Design the bracket that holds a motor and a ball screw's fixed bearings in line, on the rear of a moving slide. Datum: screw axis, with z from the motor's flange, x toward the slide and y up. The 42 mm motor has a 22 mm pilot and M3 threads on a 31 mm square; a coupling 16 mm across fills z 7 to 25. Two 6 x 15 x 5 mm bearings sit at the far end, under a cap with M3 screws at x ±10.5, y ±5.5. The slide's face is at x 22, with M4 threads at z 26 and 40 and 4 mm pins, standing out 4 mm, at z 3.5 and 33, all at y -16.5. At one end of travel a fixed plate stands beyond x -18, and its screw heads beyond x -15, from z 22 on, up to y -11. A cover lies on the face at x -21, with M3 screws at y 0, z 3.5 and 39.5, and a sensor mount on top at y 10, with M3 screws at x ±16.5, z 39.5. A stall gives 1,000 N along z. We build 60 a year.

Pilot and bearing seat must share one axis within what the coupling allows, so both are bored in a single 6061 piece, 46 mm long, milled and anodised. A 7 mm plate carries the motor and a 13 mm block the bearings. The seat is 9.7 mm deep, so a 10 mm pair stands proud for its cap.

The pins take the thrust. Each carries 500 N along z, and the 16.5 mm offset adds 1,000 × 16.5 / 29.5 = 560 N across it: about 750 N together. The two M4 screws pass through the foot and hold it down against tipping.

The foot ends at x -6. Behind it everything past the motor plate stops at y -9.5, which clears the fixed plate by 1.5 mm. One motor screw ends up inside the foot, so it gets a side window and a 3.4 mm hole for its key. Both M4 screws cross that hole, so the motor is screwed on before the bracket goes on the slide. Further M3 threads take a cover and a sensor mount.

The model, in CadQuery:

```python
"""X bracket. Two dowels take a stall's 1000 N and its moment, 750 N each."""

from math import radians, tan
import cadquery as cq

PITCH = {2: 0.4, 2.5: 0.45, 3: 0.5, 4: 0.7, 5: 0.8, 6: 1.0, 8: 0.75}  # M8 is a fine thread
CLEARANCE = {2: 2.4, 2.5: 2.9, 3: 3.4, 4: 4.5, 5: 5.5, 6: 6.6}
LEAD_IN = 0.3
SLIP = 0.02
NIP = 0.3


def grid(us, vs):
    return [(u, v) for u in us for v in vs]


def both(half, about=0):
    return (about - half, about + half)


X_BRACKET_SCREWS, X_BRACKET_DOWELS, X_FOOT_BACK = grid((-16.5,), (26, 40)), grid((-16.5,), (3.5, 33)), -6
X_FOOT = 22
X_COVER_SCREWS, X_MOUNT_SCREWS, X_BLOCK_TOP = (3.5, 39.5), grid((39.5,), both(16.5)), 10
Y_FOOT = 23
BIG_FRAME, BIG_HOLES, BIG_THREAD = 42, grid(both(15.5), both(15.5)), 3
MOTOR_PILOT = 22
BIG_BEARING = (6, 15, 5)
BIG_SHOULDER = 12.5
BRACKET_L, BRACKET_PLATE, BRACKET_BLOCK, BRACKET_WEB = 46, 7, 13, -12
CAP_SCREWS = grid(both(10.5), both(5.5))


def block(x, y, z):
    """A block between limits."""
    return cq.Workplane("XY", origin=(x[0], y[0], z[0])).box(
        x[1] - x[0], y[1] - y[0], z[1] - z[0], centered=False
    )


def turned(face, spots, outline):
    """An outline of (radius, height) revolved about the normal of the face at each spot."""
    body = cq.Workplane("XZ").polyline(outline).close().revolve(360, (0, 0), (0, 1)).val()
    return face.pushPoints(spots).eachpoint(lambda spot: body.moved(spot), True)


def drill_point(d, depth):
    return [(d / 2, -depth), (0, -depth - d / 2 / tan(radians(59)))]


def bore(face, spots, d, depth):
    """A through hole, or one with a flat floor."""
    return face.pushPoints(spots).circle(d / 2).extrude(-depth)


def tap(face, spots, m, depth):
    """A tapped hole. Its core runs two pitches further."""
    core = m - PITCH[m]
    end = drill_point(core, depth + 2 * PITCH[m])
    return turned(face, spots, [(0, 0), (m / 2, 0), (m / 2, -depth), (core / 2, -depth), *end])


def seat(face, spots, d, depth):
    """A fitted bore with a lead-in."""
    return turned(face, spots, [(0, 0), (d / 2 + LEAD_IN, 0), (d / 2, -LEAD_IN), (d / 2, -depth), (0, -depth)])


def dowel_hole(face, spots, d, depth):
    """A blind reamed hole; the drill runs a little further, and leaves a shoulder."""
    pilot = round(d) - 0.2
    end = drill_point(pilot, depth + 1)
    return turned(face, spots, [(0, 0), (d / 2, 0), (d / 2, -depth), (pilot / 2, -depth), *end])


CENTRE = [(0, 0)]
half = BIG_FRAME / 2

# Outer faces, each looking out of the part
motor_face = cq.Workplane("YX")
bearing_face = cq.Workplane("XY", origin=(0, 0, BRACKET_L))
foot_face = cq.Workplane("YZ", origin=(X_FOOT, 0, 0))
cover_face = cq.Workplane("ZY", origin=(-half, 0, 0))
mount_face = cq.Workplane("ZX", origin=(0, X_BLOCK_TOP, 0))

# Motor plate, bearing block and foot
bracket = (
    block(both(half), both(half), (0, BRACKET_PLATE))
    .union(block(both(half), (BRACKET_WEB, X_BLOCK_TOP), (BRACKET_L - BRACKET_BLOCK, BRACKET_L)))
    .union(block((X_FOOT_BACK, X_FOOT), (-half, BRACKET_WEB), (0, BRACKET_L)))
    # clears the fixed plate and its screw heads at the end of travel
    .cut(block((-half, X_FOOT_BACK), (-half, -9.5), (BRACKET_PLATE, BRACKET_L)))
)

# Pilot and bearing seat
bracket = (
    bracket.cut(seat(motor_face, CENTRE, MOTOR_PILOT + SLIP, BRACKET_PLATE))
    .cut(bore(motor_face, BIG_HOLES, CLEARANCE[BIG_THREAD], BRACKET_PLATE))
    .cut(seat(bearing_face, CENTRE, BIG_BEARING[1], 2 * BIG_BEARING[2] - NIP))
    .cut(bore(bearing_face, CENTRE, BIG_SHOULDER, BRACKET_BLOCK))
    .cut(tap(bearing_face, CAP_SCREWS, 3, 7))
)

# A motor screw that lies in the web gets a window and a hole for its key
window = block((10.5, 26), (-Y_FOOT, BRACKET_WEB), (BRACKET_PLATE, 22)).edges("|Y").fillet(2.1)
bracket = bracket.cut(window).cut(bore(bearing_face, [(15.5, -15.5)], 3.4, BRACKET_L - 20))

# Screws and dowels of the foot, cover and mount
bracket = (
    bracket.cut(bore(foot_face, X_BRACKET_SCREWS, CLEARANCE[4], X_FOOT - X_FOOT_BACK))
    .cut(dowel_hole(foot_face, X_BRACKET_DOWELS, 4 + SLIP, 4.5))
    .cut(tap(cover_face, grid(X_COVER_SCREWS, (0,)), 3, 6))
    .cut(tap(mount_face, X_MOUNT_SCREWS, 3, 5))
)

result = bracket
```
